Power supply and controller board of a countertop dispenser go into its left rear corner as one unit, put together on the bench and put in from the rear. Design what carries them. The datum is midway between the two lower fixing points; x is across, z up.

- M4 nuts in the frame at (±33, 0) and (±33, 239). The lower two sit in one welded piece and the upper two in another; the two pieces may lie up to 2 mm off each other.
- The supply, 0.76 kg, goes on the front side. It has M4 threads at (±25, 43) and (±25, 193), which a screw may enter by 4 mm at most.
- The board goes behind, its near face 10 mm from the supply's base, on M3 points at (±49, 18), (±49, 114) and (±49, 224).
- Room: x -80 to 62, z -11 to 252. Cables pass at the left.
- The supply sheds about 30 W, in a kitchen at 40 °C.
- 200 needed a year.

Heat picks the material: aluminium 5052 spreads the supply's 30 W over the whole sheet far better than stainless would, and it is light.

A flat plate is enough, because the supply's own case stiffens it. It is laser cut, 1.5 mm thick, 120 x 256 mm, and leaves 20 mm at the left for cables.

The thickness also suits the supply's threads: an M4 x 5 screw through 1.5 mm enters 3.5 mm, under the 4 mm allowed. The screws' low heads fit in the 8.5 mm between tray and board.

Six 4.2 mm holes take pressed-in standoffs for the board, so that it can be screwed on from one side.

The four fixings are slots of 9 x 5 mm. The lower two run across and set the height; the upper two run upright and set the side position. A frame 2 mm out still takes all four screws.

The part in build123d (millimetres):

```python
"""Electrical tray, in the cabinet's coordinates: the brief's datum is at x -173, z 128; the tray's front face is at y 381, and y runs to the rear."""

from build123d import *

WALL = 1.5
M4_CLEAR = 4.5
M4_SLOT = (9, 5)  # for screws in two welded pieces, which may lie 2 off each other
CLINCH_HOLE = {3: 4.2, 4: 5.4, 5: 6.4}
PLATE_Y = 381
PLATE_Z = (121, 377)
PLATE_SCREW_Z = (128, 367)
TRAY_X, TRAY_WIDTH, SUPPLY_Z = -173, 120, 246
TRAY_SCREWS = [(TRAY_X + x, z) for x in (-33, 33) for z in PLATE_SCREW_Z]
BOARD_Z = 249
BOARD_HOLES = [(x, y) for x in (-49, 49) for y in (-103, -7, 103)]
Y = Vector(0, 1, 0)


def upright(y):
    """A plane at that depth whose coordinates are x and z; its normal points forward."""
    return Plane.XZ.offset(-y)


def holes(plane, spots, d, depth=4):
    """Punches through a sheet that lies at that plane; d is a diameter or a width and height."""
    with BuildPart() as punches:
        with BuildSketch(plane):
            with Locations(*spots):
                RectangleRounded(*d, min(min(d) / 2 - 0.5, 2)) if isinstance(d, tuple) else Circle(d / 2)
        extrude(amount=depth, both=True)
    return punches.part


def slots(plane, spots, crosswise):
    """Screws' slots: along the plane's y in the spots that are named crosswise, along its x in the others."""
    return [holes(plane, [p], M4_SLOT[::-1] if p in crosswise else M4_SLOT) for p in spots]


SUPPLY_HOLES = [[-75, -25], [-75, 25], [75, -25], [75, 25]]  # threaded holes in the base, x and y

low, high = PLATE_Z
with BuildPart() as tray:
    with BuildSketch(upright(PLATE_Y)):
        with Locations((TRAY_X, (low + high) / 2)):
            RectangleRounded(TRAY_WIDTH, high - low, 4)
        for spots, d in (([(TRAY_X + b, SUPPLY_Z + a) for a, b in SUPPLY_HOLES], M4_CLEAR), ([(TRAY_X + x, BOARD_Z + y) for x, y in BOARD_HOLES], CLINCH_HOLE[3])):
            with Locations(*spots):
                Circle(d / 2, mode=Mode.SUBTRACT)
    extrude(amount=WALL, dir=Y)
    add(slots(upright(PLATE_Y), TRAY_SCREWS, TRAY_SCREWS[1::2]), mode=Mode.SUBTRACT)

result = tray.part
```
